In a rice hopper a tined agitator tends to carry the rice round with it instead of letting it fall. A removable piece at the hopper's front wall must stop this. Datum: x forward from the rear edge of two upright grooves, y from the middle, z from the grooves' foot.

- The grooves are 11 wide at the foot and widen upwards, to 13.8 at z 133. Their floors are at y −62.3 and 77.3 at the foot, and open slightly upwards.
- The agitator's axis runs along y at x −58, z 19. Its hub is 10 and its tines 42 in radius. The five rows of tines are at y −41, −16, 9, 34 and 59, at most 4 thick.
- If the agitator jams, it turns with 11 N m, and the rice can push up or down with all of that: 260 N in all at the tines' ends, or 360 N at 30 mm from the axis.
- From z 121 the right wall slopes outwards, and above z 131 it stands back to y 83.5. The hopper's rim is at z 141.
- A stopper bears down at z 121, at the left edge, as far in as y −60.
- It slides out upwards by hand for washing. Food contact; 1,000 a year.

Rice stops circling if something stands still between the tines. Four fins do that, midway between the five rows, with over 9 mm to the tines on each side. They reach 30 mm behind the grooves' edge, about 13 mm into the tines' circle, and stay well clear of the hub.

The rice pushes up or down, so the fins are tall, not thick: 70 mm high at the root and 10 at the tip, and only 1.3 to 2 mm thick. At 2 mm from the tip, which is 30 mm from the agitator's axis, the rice pushes with 360 N. With a quarter of that on each fin, the worst section lies 10 mm in, where the fin is 26 mm high: 90 × 8 / 170 = 4 MPa.

The fins stand on a 5 mm plate that lines the hopper's front. Its sides turn back as rims, 2.1 mm thick, 10.5 mm deep at the foot and deeper upwards as the grooves widen, which slide in the grooves with 0.25 mm of play. A shoulder at the left lies under the stopper, and the right side widens at the top with the hopper.

The plate is thick because the fins twist it. The 360 N act 37 mm behind its middle and twist it with 13.3 N m, half towards each rim. If its whole height of 137 mm shares this, the shear is 3 × 6,700 / (137 × 5²) = 6 MPa, or 11 if only the fins' 70 mm of height share the load, and polypropylene yields at about 18. A plate of 2.1 mm, like the rims, would yield: even its whole height would bear about 34 MPa.

Polypropylene suits food and hot water. It is moulded along x, so the fins taper towards their tips. The thick plate takes about a minute to cool, which matters little at 1,000 a year.

The model, in FreeCAD:

```python
"""Comb guide. It lines the hopper's front, and its fins stand between the tines."""

import math
import FreeCAD as App
import Part
from FreeCAD import Vector

DRAFT = math.tan(math.radians(0.6))
SHUT = math.tan(math.radians(3))  # lean of the mouldings' open edges, along which cavity and core shut
COARSE = 1.5
WHEEL_TEETH = 48
AGITATOR_IDLER = (-102, 342)
TINE_Y = -41
TINE_PITCH = 25
TINES = 5
HOPPER = (-157, 32, 86)
HOPPER_TOP = 486
LEAN = 5.5  # degrees by which the hopper's grooves lean back
HOPPER_HALF = 78
HOPPER_WALL = 2.5
SHELF_Y = -62
LEDGE_Z = 466
STOPPER_Y = (-81.9, -60)
COMB_X, COMB_Z, COMB_GROOVE, COMB_PLAY = (14, 25), (345, 482), 3, 0.25


def polar(origin, radius, angle):
    return origin[0] + radius * math.cos(math.radians(angle)), origin[1] + radius * math.sin(math.radians(angle))


WHEEL_GAP = COARSE * WHEEL_TEETH
AGITATORS = [polar(AGITATOR_IDLER, WHEEL_GAP, way) for way in (90, 15)]
LEANED = App.Placement(Vector(0, 0, 0), App.Rotation(Vector(0, 1, 0), -LEAN), Vector(0, 0, HOPPER_TOP))  # the leaning frame of the grooves, the stopper and the comb guide
CRADLES = [tuple(LEANED.inverse().multVec(Vector(x, 0, z)))[::2] for x, z in AGITATORS]


def across(x, points):
    """A closed outline through (y, z) points, at x."""
    corners = [Vector(x, y, z) for y, z in points]
    return Part.makePolygon(corners + corners[:1])


def side(y, points):
    """A closed outline through (x, z) points, at y."""
    corners = [Vector(x, y, z) for x, z in points]
    return Part.makePolygon(corners + corners[:1])


def pane(y0, y1, z0, z1):
    return [(y0, z0), (y1, z0), (y1, z1), (y0, z1)]


def taper(*sections):
    """A drafted body through (x, points) sections."""
    return Part.makeLoft([across(x, points) for x, points in sections], True, True)


def side_walls(z):
    """The outer faces of the hopper's left and right walls at this height in the machine, where the grooves' foot is at 345."""
    return SHELF_Y - (z - CRADLES[1][1]) * DRAFT, HOPPER_HALF - (462 - z) * DRAFT


def comb_face(grow, over):
    """Seen along x, from its foot: its rims lie in the hopper's grooves, and its left shoulder under the stopper."""
    foot, top = COMB_Z
    rim, shoulder = COMB_GROOVE - HOPPER_WALL - COMB_PLAY, LEDGE_Z - foot
    (left0, right0), (left1, right1), flare = side_walls(foot), side_walls(LEDGE_Z), HOPPER[2] - HOPPER_WALL - 0.5
    right = [(right0 + rim, -over), (right1 + rim, shoulder + 1 - grow * 0.3), (flare, shoulder + 10 - grow * 0.3), (flare, top - foot + over)]
    left = [(STOPPER_Y[1] + 1, top - foot + over), (STOPPER_Y[1] + 1, shoulder + grow), (left1 - rim, shoulder + grow), (left0 - rim, -over)]
    return [(y + grow, z) for y, z in right] + [(y - grow, z) for y, z in left]


def comb_guide_body(inset=0, plate=0):
    """The comb guide's outer body, or with the thickness of its rims and its plate the room behind the plate; x = 0 is the rear edge of its rims."""
    depth = COMB_X[1] - COMB_X[0] - 2 * COMB_PLAY - plate
    body = taper((0, comb_face(-inset, inset)), (14, comb_face(-inset - 0.16, inset - 14 * SHUT)))
    profile = side(100, [(-1, -5), *[(depth + 2 * z * DRAFT, z) for z in (-5, 145)], (-1, 145)])
    return body.common(Part.Face(profile).extrude(Vector(0, -200, 0)))


guide = comb_guide_body()
guide = guide.cut(comb_guide_body(2.1, 5))  # the plate is thicker than its rims, as the fins twist it in a jam
fins = []
for k in range(TINES - 1):
    y = TINE_Y + (k + 0.5) * TINE_PITCH
    fins.append(taper((-30, pane(y - 0.65, y + 0.65, 9, 19)), (10.4, pane(y - 1.05, y + 1.05, 5, 80))))

result = guide.fuse(fins).removeSplitter()
Part.show(result)
```
